Plug-in cards lie flat above a motherboard, each on two parallel rows of pins. This part receives one row.
- Pins: 0.64 mm square, 6 mm long, 20 places at 2.54 mm; the sixth from the rear is missing.
- The rows of a card are 27.94 mm apart, and the next card's row is 10 mm away.
- The pins hang from a strip that comes to rest on this part's top.
- A card put in turned round, or one pin off, must not seat.
- Ten contacts share 4.8 A.
- Cards are changed by hand; nothing else holds them.
- 640 a year.

What matters most is that a card can't go in turned round or a pin off. The strip has 19 open ways and a closed sixth. A card turned round, or shifted by a pin, brings a pin down on the closed way and stays up. The key doesn't tell one kind of card from another, as all of them lack the sixth pin; so the motherboard is to have the name of its card printed at each slot.

The body is 50.8 mm long, 2.54 mm wide and 8.5 mm high. Its ways are 6.5 mm deep, so a 6 mm pin never touches bottom and the card rests on the strip's top. Spring contacts of bronze grip the pins and hold the card; each carries about 0.5 A. The body is PBT, for the heat of soldering.

Being one pitch wide, it leaves 7.5 mm to the neighbouring socket. It is a standard strip, moulded in large series and bought, with a keying plug pressed into one way; a special mould wouldn't pay.

The part in build123d (millimetres):

```python
"""Card socket."""

from build123d import *

UP = (Align.CENTER, Align.CENTER, Align.MIN)
DOWN = (Align.CENTER, Align.CENTER, Align.MAX)
PIN = 2.54
SLOT_PINS = 20
SLOT_KEY = 6
SOCKET_H = 8.5
PIN_W = 0.64
PIN_OUT = 6


def keyed_row(pins, key):
    """The places of a strip's pins, from pin 1 at the rear, less the one that is the key."""
    return [(0, ((pins + 1) / 2 - n) * PIN) for n in range(1, pins + 1) if n != key]


pins = SLOT_PINS
key = SLOT_KEY

with BuildPart() as socket:
    Box(PIN, pins * PIN, SOCKET_H, align=UP)
    with Locations((0, 0, SOCKET_H)), Locations(*keyed_row(pins, key)):
        Box(PIN_W - 0.02, PIN_W - 0.02, PIN_OUT + 0.5, align=DOWN, mode=Mode.SUBTRACT)

result = socket.part
```
